The outer bone of a robot finger turns on a 2.5 mm pin between the cheeks of the inner bone, which stand 10 mm apart and end in a round of 6.8 mm radius. Two 1 mm links, 4.3 mm to either side of the middle, curl it by 74 degrees through a 2 mm cross pin, 4.5 mm from the joint's centre and 68 degrees toward the palm from the straight finger's line, pulling with up to 190 N together. At its far end it carries a rubber tip 12.8 mm across, whose tapered socket is 6.5 mm wide at the mouth, 5.2 mm at the bottom and 15.3 mm deep, with its mouth 23 mm from the joint and leaning 22 degrees toward the palm; 2,500 a year.

A mould in two halves that open along the pins would free the tongue, the hollowed shoulder and the leaning spigot without slides. But the body is solid and about 13 mm thick, and would sink and hold voids in a mould unless it were cored, so I print it in PA12 powder.

The tongue is 7.4 mm thick, which leaves the links their place beside it, and has a radius of 6.5 mm. Round it the body is hollowed to 7.1 mm, so the inner bone's end turns with 0.3 mm of play. The palm side is cut away 8 degrees further than the full curl needs.

The links' pull presses the 2 mm pin on the nylon with 190 / (2 x 7.4) = 13 MPa, which PA12 takes. Printed holes are not accurate enough for a press fit, so both are printed small and reamed, to 2.42 mm for the joint pin and 1.98 mm for the links' pin. Both pins then stay fast in this bone and turn in their neighbours.

The spigot tapers from 6.4 to 5.2 mm over 15 mm, and the body ends at the tip's own 12.8 mm.

The part in CadQuery (millimetres):

```python
"""Second finger bone."""

import math
import cadquery as cq

FINGER_RANGE = (0, 80)
TIGHT = 0.02
PROXIMAL = 35
JOINT_R = 6.8
TONGUE_HALF = 3.7
PLAY = 0.3
FINGER_PIN = 2.5
ROOT_ARM, TIP_ARM = (4.2, -40), (4.5, 68)  # radius and angle of the links' pins about the knuckle and the middle joint; a grip pulls on the links, 190 N at most
LINK_PIN = (2, 9.8)
TIP_BEND = 22
TIP_SEAT = 23
TIP_R = 6.4
TIP_PLUG = 15


def polar(r, angle):
    return r * math.cos(math.radians(angle)), r * math.sin(math.radians(angle))


def meet(a, ra, b, rb, side):
    """The pin that joins a lever ra about a to a link rb about b."""
    d = math.dist(a, b)
    angle = math.atan2(b[1] - a[1], b[0] - a[0]) + side * math.acos((ra * ra + d * d - rb * rb) / (2 * ra * d))
    return a[0] + ra * math.cos(angle), a[1] + ra * math.sin(angle)


def heading(a, b):
    return math.degrees(math.atan2(b[1] - a[1], b[0] - a[0]))


PRESSED = -0.04
LINK_LENGTH = math.dist(polar(*ROOT_ARM), (PROXIMAL + polar(*TIP_ARM)[0], polar(*TIP_ARM)[1]))


def finger_linkage(bend):
    """How far the second bone curls, and the links' two pins, in the frame of the first bone."""
    stub = polar(ROOT_ARM[0], ROOT_ARM[1] - bend)
    pin = meet((PROXIMAL, 0), TIP_ARM[0], stub, LINK_LENGTH, -1)
    return heading((PROXIMAL, 0), pin) - TIP_ARM[1], stub, pin


folded = -finger_linkage(FINGER_RANGE[1])[0] - 8

# the round shank and the plug for the tip, turned about X
bone = (
    cq.Workplane("XY")
    .polyline([
        (0, 0),
        (0, TIP_R + 0.4),
        (TIP_SEAT, TIP_R),
        (TIP_SEAT, 3.2),
        (TIP_SEAT + TIP_PLUG - 0.6, 2.624),
        (TIP_SEAT + TIP_PLUG, 2.0),
        (TIP_SEAT + TIP_PLUG, 0),
    ])
    .close()
    .revolve(360, (0, 0, 0), (1, 0, 0))
    .rotate((0, 0, 0), (0, 0, 1), TIP_BEND)
)

# room for the first bone, straight and folded
knuckle = cq.Workplane("XY").circle(JOINT_R + PLAY).extrude(9, both=True)
first_bone = (
    cq.Workplane("XY")
    .box(20, 2 * JOINT_R, 18)
    .translate((-10, 0, 0))
    .rotate((0, 0, 0), (0, 0, 1), folded)
)
bone = bone.cut(knuckle).cut(first_bone)

# the tongue
neck = (
    cq.Workplane("XY")
    .box(9, 7, 2 * TONGUE_HALF)
    .translate((4.5, -0.5, 0))
    .rotate((0, 0, 0), (0, 0, 1), TIP_BEND)
)
tongue = cq.Workplane("XY").circle(JOINT_R - PLAY).extrude(TONGUE_HALF, both=True).union(neck)
bone = bone.union(tongue)

finger_pin = cq.Workplane("XY").circle(FINGER_PIN / 2 + PRESSED).extrude(10, both=True)  # sintered small, then reamed; the pin's three grooves bite here
link_pin = cq.Workplane("XY").center(*polar(*TIP_ARM)).circle((LINK_PIN[0] - TIGHT) / 2).extrude(10, both=True)  # sintered small, then reamed to a light press fit

result = bone.cut(finger_pin).cut(link_pin)
```
